A small air cylinder presses a trolley's drive wheels onto the floor. This pin joins the cylinder's rod eye to the swinging frame that holds the wheels.

Requirements, from the middle of the frame:
- two frame plates, 5 mm thick, with outer faces at ±49 mm and 16.2 mm holes;
- the rod eye in the middle, 27.6 mm wide, bore 16.1 mm, with a loose 30 mm spacer tube on each side;
- fixed plates outside the frame, with inner faces at ±58 mm, which nothing may touch;
- 314 N from the cylinder in service, 880 N if its regulator fails at 7 bar;
- a few degrees of swing as the wheels follow the floor;
- removable with hand tools once the fixed plates are off;
- 20 a year.

The eye and the plates set the diameter at 16 mm. Strength doesn't: with 880 N in the middle, the pin bends with 440 N × 39.6 mm, which is 43 MPa. Bright C45 bar is ample, and its drawn surface can stay as it is.

What remains is to keep the pin in place within 9 mm at each end. A head or a nut would use most of that, so both ends get a groove for a 12 mm retaining clip. Each groove is 12 mm in diameter and 1.35 mm wide, and starts 0.2 mm outside the plate, so the frame isn't pinched. With the fixed plates off, either clip can be taken off and the pin slides out.

The pin is 110 mm long, which leaves 3 mm to the fixed plates. Its ends have 1 mm chamfers to find the holes. It is cut from bar, grooved and chamfered on a lathe.

The part in OpenSCAD (millimetres):

```openscad
// Press pin.

$fn = 96;

PLAY = 0.2;  // end play at each face of a pivot
DRIVE_PIN_D = 16;
GEARBOX_HALF = 44;
SWING_T = 5;

half = GEARBOX_HALF + SWING_T;

groove = half + PLAY + 1.35;
end = half + 6;
groove_d = 12;
chamfer = 1;

// The half section of a turned piece, from points as [diameter, z].
module turned(points)
    rotate_extrude()
        polygon([for (point = points) [point[0] / 2, point[1]]]);

turned([
    [0, -end],
    [DRIVE_PIN_D - 2 * chamfer, -end],
    [DRIVE_PIN_D, -end + chamfer],
    [DRIVE_PIN_D, -groove],
    [groove_d, -groove],
    [groove_d, -half - PLAY],
    [DRIVE_PIN_D, -half - PLAY],
    [DRIVE_PIN_D, half + PLAY],
    [groove_d, half + PLAY],
    [groove_d, groove],
    [DRIVE_PIN_D, groove],
    [DRIVE_PIN_D, end - chamfer],
    [DRIVE_PIN_D - 2 * chamfer, end],
    [0, end]
]);
```
